Chain wear on a brush drive is taken up by moving its motor. This part joins the motor to the carriage and makes that movement possible.

All positions are from the motor's axis as first set, with up as positive. The motor has a 32 mm pilot, 4 mm high, and four M5 threads on a 44 mm circle, at 45 degrees. The carriage offers a flat recess 104 mm wide and 5 mm deep, from −35 to +40 mm, with M5 threads at ±43 mm across and −18 and +22 mm high. The motor's face has to lie level with the recess's edge, or the chain runs out of line. It must move 1 mm down, to fit the chain, and 5 mm up. The chain pulls 109 N at stall, and the motor weighs 1.08 kg. Spray and dust reach it. Quantity: 400 a year.

The recess is 5 mm deep and the motor's face must be level with its edge, so a 5 mm plate settles the thickness. I use 6061 aluminium, laser-cut, then bored and slotted in one set-up to keep the pilot true to the slots.

The plate is 104 mm wide, the full recess, and 64 mm high. At the ends of its travel it reaches −33 and +37 mm, so it never meets the recess's ends.

Four upright slots, 5.5 mm wide with 6 mm of travel, take the carriage screws. Their middles are 2 mm lower than the threads when the motor stands at its first setting. That splits the travel into 1 mm down and 5 mm up, as wear only ever lengthens the chain.

The motor's own screws come from behind, where the plate lies flat on the carriage. They are therefore countersunk. The pilot sits in a 32 mm through bore and ends 1 mm short of the back.

The model, in FreeCAD:

```python
"""Motor plate. Slides on the carriage to set the brush chain's slack; the motor lies on z = 0.

The origin is on the motor's axis. The brief's up is +y here; UP, along z, points toward the motor.
"""

import math
import FreeCAD as App
import Part
from FreeCAD import Vector

UP = Vector(0, 0, 1)
DOWN = Vector(0, 0, -1)
SIDES = (-1, 1)
LEAD = 0.5  # lead-in chamfer
CLEAR = {3: 3.4, 4: 4.5, 5: 5.5, 6: 6.6, 8: 8.5}
PLATE_R = 3
SLIDE_HALF = 52
SLOT_Y = 43
MOTOR_PLATE_T = 5
MOTOR_PLATE_H = 64
MOTOR_ADJUST, MOTOR_SLOT_RISE = 6, 2  # the brush motor slides from 1 slack to 5 up, which takes up 2.9 % of wear
MOTOR_PLATE_SCREWS = [(s * SLOT_Y, z) for s in SIDES for z in (-18, 22)]  # from the motor's axis
MOTOR_BOSS = 32
MOTOR_PCD = 44
SINK_D = 11.2  # ISO 10642 M5


def ring(pcd, start=45):
    """Four points on a bolt circle."""
    return [(pcd / 2 * math.cos(math.radians(a)), pcd / 2 * math.sin(math.radians(a))) for a in range(start, 360, 90)]


def seat(d, depth, point):
    """A bore with a lead-in."""
    bore = Part.makeCylinder(d / 2, depth, point, DOWN)
    lead = Part.makeCone(d / 2 + LEAD, d / 2, LEAD, point, DOWN)
    return bore.fuse(lead)


def slot(x, y, travel, width):
    """A slot along y, through the plate."""
    r, a = width / 2, travel / 2
    p1, p2 = Vector(x + r, y - a, 0), Vector(x + r, y + a, 0)
    p3, p4 = Vector(x - r, y + a, 0), Vector(x - r, y - a, 0)
    wire = Part.Wire([
        Part.LineSegment(p1, p2).toShape(),
        Part.Arc(p2, Vector(x, y + a + r, 0), p3).toShape(),
        Part.LineSegment(p3, p4).toShape(),
        Part.Arc(p4, Vector(x, y - a - r, 0), p1).toShape(),
    ])
    return Part.Face(wire).extrude(DOWN * MOTOR_PLATE_T)


MOTOR_SLOTS = [(y, z - MOTOR_SLOT_RISE) for y, z in MOTOR_PLATE_SCREWS]

plate = Part.makeBox(2 * SLIDE_HALF, MOTOR_PLATE_H, MOTOR_PLATE_T,
                     Vector(-SLIDE_HALF, -MOTOR_PLATE_H / 2, -MOTOR_PLATE_T))
corners = [e for e in plate.Edges if abs(e.CenterOfMass.z + MOTOR_PLATE_T / 2) < 0.01]
plate = plate.makeFillet(PLATE_R, corners)

for x, y in MOTOR_SLOTS:
    plate = plate.cut(slot(x, y, MOTOR_ADJUST, CLEAR[5]))

plate = plate.cut(seat(MOTOR_BOSS, MOTOR_PLATE_T, Vector(0, 0, 0)))

sink_depth = (SINK_D - CLEAR[5]) / 2  # 90 degree countersink
for x, y in ring(MOTOR_PCD):
    p = Vector(x, y, -MOTOR_PLATE_T)
    hole = Part.makeCylinder(CLEAR[5] / 2, MOTOR_PLATE_T, p, UP)
    sink = Part.makeCone(SINK_D / 2, CLEAR[5] / 2, sink_depth, p, UP)
    plate = plate.cut(hole.fuse(sink))

result = plate.removeSplitter()
Part.show(result)
```
